Under the peroxide bottle of a disinfection machine sits a pull-out drip tray. Design what lies beneath and behind it: it catches the tray's overflow, and drips while the tray is out, and it props the bottle's recess.

Datum: rear faces of the two front uprights, on the centre line, level with the tray's underside; y rearward.

- Uprights: M5 nuts at x ±172, z 20 and 55, screwed from behind.
- Tray: 240 × 101 × 52 mm. It enters through a window 248 mm wide, z −6 to 56, in a wall from y −106 to −103.
- A hood, 245.8 mm wide, closes ends and top up to z 59.
- Two upright rails at x ±80, welded on, carry the tray and stop it at y −5. Each has two notches at the sump's floor, 24 mm long and 5 mm high, through which the overflow reaches the pipe.
- The recess's floor has its underside at z 79; a full bottle weighs 57 N.
- A 16 mm drain pipe leaves downward at (110, −66).

Mains parts are near, so it needs an earth point. 150 a year.

One folded sheet can be sump, back wall and bracket, which leaves few seams to seal. I laser cut it from 2.28 mm 5052 aluminium, fold it, and powder coat it after hood, rails and pipe are welded on.

The sump's floor lies 10 mm below the tray. At that depth it couldn't pass the window's lower edge, so it rises at 25° to a lip level with the tray. Drips on the lip run inward, to a level floor with a 16.2 mm hole for the pipe.

The back wall widens to 364 mm and reaches both uprights. Its middle continues upward and folds forward as a ledge, 120 mm wide and 30 mm deep, 0.1 mm under the recess's floor. With the whole bottle on the ledge's tip, 57 N × 30 mm on 104 mm³ is 16 MPa.

A hand meets the front lip whenever the tray is out, so its edges are broken by 0.25 mm. An earth stud sits in the left ear. Powder insulates, so the stud's hole and a 14 mm circle round it are masked on both faces before coating: stud and ring terminal must meet bare metal.

The model, in CadQuery:

```python
"""Tray runner. A sump under the drip tray, which falls from its front lip to the overflow pipe; it also props the floor of the bottle's niche.

The origin is on its back wall, level with the tray's underside."""

import math
import cadquery as cq

SHEET = 2.28
WALL = 3
CLEAR = {3: 3.4, 4: 4.5, 5: 5.5, 8: 9, 12: 13}  # clearance holes
STUD_D = 4
EDGE_BREAK = 0.25  # brushed onto the cut edges that a hand meets
RUNNER_BOLT_X = 172
RUNNER_BOLT_Z = (532, 567)
BOND = 0.05
RUNNER_Y = -120
RUNNER_EARTH = (-145, 545)
SUMP_DEEP = 10
SUMP_RAMP = 25
CHUTE_H = 20
OVERFLOW_AT = (110, -186)
OVERFLOW_D = 16
FRONT_Y = -246
NICHE_Z0 = 594
ALCOVE_DEPTH = 20
ALCOVE_Y = FRONT_Y + ALCOVE_DEPTH
TRAY_HALF = 120
TRAY_Z = 512


def tan(degrees):
    return math.tan(math.radians(degrees))


def folded(line, t, half):
    """A folded sheet, half to each side of the middle. One face runs through line, which turns right; the metal lies to its left."""
    points = [cq.Vector(*p) for p in line]
    ways = [(b - a).normalized() for a, b in zip(points, points[1:])]
    lefts = [cq.Vector(-w.y, w.x) for w in ways]
    shifts = [lefts[0], *((a + b) * (1 / (1 + a.dot(b))) for a, b in zip(lefts, lefts[1:])), lefts[-1]]
    other = [p + s * t for p, s in zip(points, shifts)]
    outline = [(p.x, p.y) for p in points + other[::-1]]
    sheet = cq.Workplane("YZ").polyline(outline).close().extrude(half, both=True)
    for k in range(1, len(points) - 1):
        for corner, radius in ((points[k], t), (other[k], 2 * t)):
            bend = cq.selectors.NearestToPointSelector((0, corner.x, corner.y))
            sheet = sheet.edges(bend).fillet(radius)
    return sheet


RUNNER_HALF, RUNNER_L = TRAY_HALF + 0.6, RUNNER_Y - ALCOVE_Y - 0.5
CHUTE_Z = NICHE_Z0 - WALL - BOND - CHUTE_H
HOOD_H = CHUTE_Z - TRAY_Z
SUMP_LINE = [(0, HOOD_H), (0, -SUMP_DEEP), (SUMP_DEEP / tan(SUMP_RAMP) - RUNNER_L, -SUMP_DEEP), (-RUNNER_L, 0)]

sump = (
    folded(SUMP_LINE, SHEET, RUNNER_HALF + SHEET)
    .faces("<Y").edges().chamfer(EDGE_BREAK)
    .copyWorkplane(cq.Workplane("XY", origin=(0, 0, -SUMP_DEEP)))
    .moveTo(OVERFLOW_AT[0], OVERFLOW_AT[1] - RUNNER_Y)
    .circle((OVERFLOW_D + 0.2) / 2)
    .cutBlind(-SHEET)
)

prop = NICHE_Z0 - WALL - TRAY_Z - 0.1 - SHEET
niche_prop = folded([(-30, prop), (0, prop), (0, 0)], SHEET, 60)

back = (
    cq.Workplane("XZ")
    .center(0, sum(RUNNER_BOLT_Z) / 2 - TRAY_Z - 4)
    .rect(2 * RUNNER_BOLT_X + 20, 58)
    .extrude(-SHEET)
    .edges("|Y").fillet(4)
    .copyWorkplane(cq.Workplane("XZ"))
    .pushPoints([(s * RUNNER_BOLT_X, z - TRAY_Z) for s in (1, -1) for z in RUNNER_BOLT_Z])
    .circle(CLEAR[5] / 2)
    .cutBlind(-SHEET)
    .copyWorkplane(cq.Workplane("XZ"))
    .moveTo(RUNNER_EARTH[0], RUNNER_EARTH[1] - TRAY_Z)
    .circle(STUD_D / 2)
    .cutBlind(-SHEET)
)

result = sump.union(niche_prop).union(back)
```
